When a pipe cutter goes back in its pouch, something must keep its two handles together.

- The part swings on a 3 mm spring pin in the upper handle's tail, between bosses 6.5 mm apart. That pin is the datum.
- Stowed, it points backward out of the tail, in line with the handle, which ends 5 mm past the datum. It swings 62° to engage a 3 mm pin across the lever's tail, between walls about 10 mm apart. The centre of that pin is then 18.9 mm away.
- Just before, with the handles fully squeezed, that pin is 17.2 mm away. It moves out to 18.9 mm as the lever relaxes.
- Steady pull from the lever: about 2 N.
- A thumb works it, but it stays wherever it is put, also when the tool is shaken.
- It reaches no more than 30 mm from its pin.
- Outdoor use, from frost to summer sun; 200,000 a year at very low cost.

A pull of 2 N needs no metal, so the latch is a single moulding in PA6-GF30.

Its hook opens so that the lever's pin enters with the handles squeezed and then seats behind a small lip as the lever relaxes. The lip adds an estimated 6 N at the tip to the eye's friction of about 5 N, so it takes about 11 N to force the latch off again.

Friction on the pin holds the latch in place. The bore is 2.9 mm on a 3 mm pin. A closed eye would have to stretch by 0.1 / 2.9 = 3.4 %, close to what this plastic bears before it cracks. A 2 mm slit therefore runs through the eye to 3.5 mm past its centre and makes it a fork that springs on the pin. It should swing with about 5 N at the tip, which is still to be tested.

The body is 6 mm thick. Pockets from both sides leave a 2 mm web, so that it cools evenly. A 7.2 mm wide rib along the outer edge gives the thumb a hold.

The model, in FreeCAD:

```python
"""Latch."""

import math

import FreeCAD as App
import Part
from FreeCAD import Vector

SMALL_PIN_D = 3
DRAFT = 1.5
LATCH_HALF, LATCH_WEB, LATCH_RIB, LATCH_BORE = 3, 1, 3.6, SMALL_PIN_D - 0.1  # snug on its spring pin
LATCH_SLIT, LATCH_SLIT_END = 2, 3.5  # makes the eye a fork that springs on the pin
LATCH = [(-4.5, 3.4, 4), (-4.5, -5, 4), (8, -4.2, 10), (12.5, -2.6, 0.6), (14.8, 0.3, 0.6), (14.5, 3.2, 1.2), (20.35, 3.2, 1.4), (20.35, 0.75, 1.4), (19.1, 0.1, 0.25),
         (21, -1.4, 0.4), (22.8, -1.2, 0.5), (25, 6.4, 0.3)]
LATCH_TOP = [(5, 4.4, 0.4), (5, 3, 0.4), (24.7, 5.3, 0.4), (26.5, 7.1, 0.2)]
LATCH_POCKET = [(5, 0.4, 0.5), (5, -2.2, 0.5), (10.7, -1.1, 0.5), (12.5, 1.8, 0.4)]


def outline(arcs):
    """Closed face through the corner arcs, each given by three points."""
    edges = []
    for i, arc in enumerate(arcs):
        edges.append(Part.makeLine(arcs[i - 1][2], arc[0]))
        edges.append(Part.Arc(*arc).toShape())
    return Part.Face(Part.Wire(edges))


def drafted(corners, z, height, draft):
    """Prism on counterclockwise rounded corners, narrowing away from z."""
    inset = abs(height) * math.tan(math.radians(draft))
    points = [Vector(x, y, z) for x, y, radius in corners]
    near, far, faces = [], [], []
    for i, corner in enumerate(points):
        radius = corners[i][2]
        before = (corner - points[i - 1]).normalize()
        after = (points[(i + 1) % len(points)] - corner).normalize()
        turn = before.getAngle(after)
        side = 1 if before.cross(after).z > 0 else -1  # -1 at an inside corner

        first = Vector(before.y, -before.x, 0) * side
        last = Vector(after.y, -after.x, 0) * side
        spokes = [first, (first + last).normalize(), last]
        centre = corner - before * (radius * math.tan(turn / 2)) - first * radius
        far_centre = centre + Vector(0, 0, height)
        near.append([centre + s * radius for s in spokes])
        far.append([far_centre + s * (radius - side * inset) for s in spokes])

        slant = Part.makeLine(near[i][0], far[i][0])
        faces.append(slant.revolve(centre, Vector(0, 0, side), math.degrees(turn)))

    for i in range(len(points)):
        a, b, c, d = near[i - 1][2], near[i][0], far[i][0], far[i - 1][2]
        faces.append(Part.Face(Part.makePolygon([a, b, c, d, a])))

    shell = Part.makeShell(faces + [outline(near), outline(far)])
    shell.sewShape()
    return Part.makeSolid(shell)


def slab(corners, half):
    """Half of a drafted piece, from the parting plane up."""
    return drafted(corners, 0, half, DRAFT)


pocket = drafted(LATCH_POCKET, LATCH_HALF, -(LATCH_HALF - LATCH_WEB), 2)
bore = Part.makeCylinder(LATCH_BORE / 2, 4 * LATCH_HALF, Vector(0, 0, -2 * LATCH_HALF))

slit_r = LATCH_SLIT / 2
slit_start, slit_stop = LATCH[0][0] - slit_r, LATCH_SLIT_END - slit_r
slit_sides = Part.makePolygon([
    Vector(slit_stop, slit_r, -LATCH_HALF),
    Vector(slit_start, slit_r, -LATCH_HALF),
    Vector(slit_start, -slit_r, -LATCH_HALF),
    Vector(slit_stop, -slit_r, -LATCH_HALF),
])
slit_end = Part.Arc(
    Vector(slit_stop, -slit_r, -LATCH_HALF),
    Vector(LATCH_SLIT_END, 0, -LATCH_HALF),
    Vector(slit_stop, slit_r, -LATCH_HALF),
).toShape()
slit = Part.Face(Part.Wire(slit_sides.Edges + [slit_end])).extrude(Vector(0, 0, 2 * LATCH_HALF))

latch = slab(LATCH, LATCH_HALF).fuse(slab(LATCH_TOP, LATCH_RIB)).cut(pocket)
latch = latch.fuse(latch.mirror(Vector(0, 0, 0), Vector(0, 0, 1))).removeSplitter()
latch = latch.cut(bore).cut(slit).removeSplitter()

result = latch
Part.show(result)
```
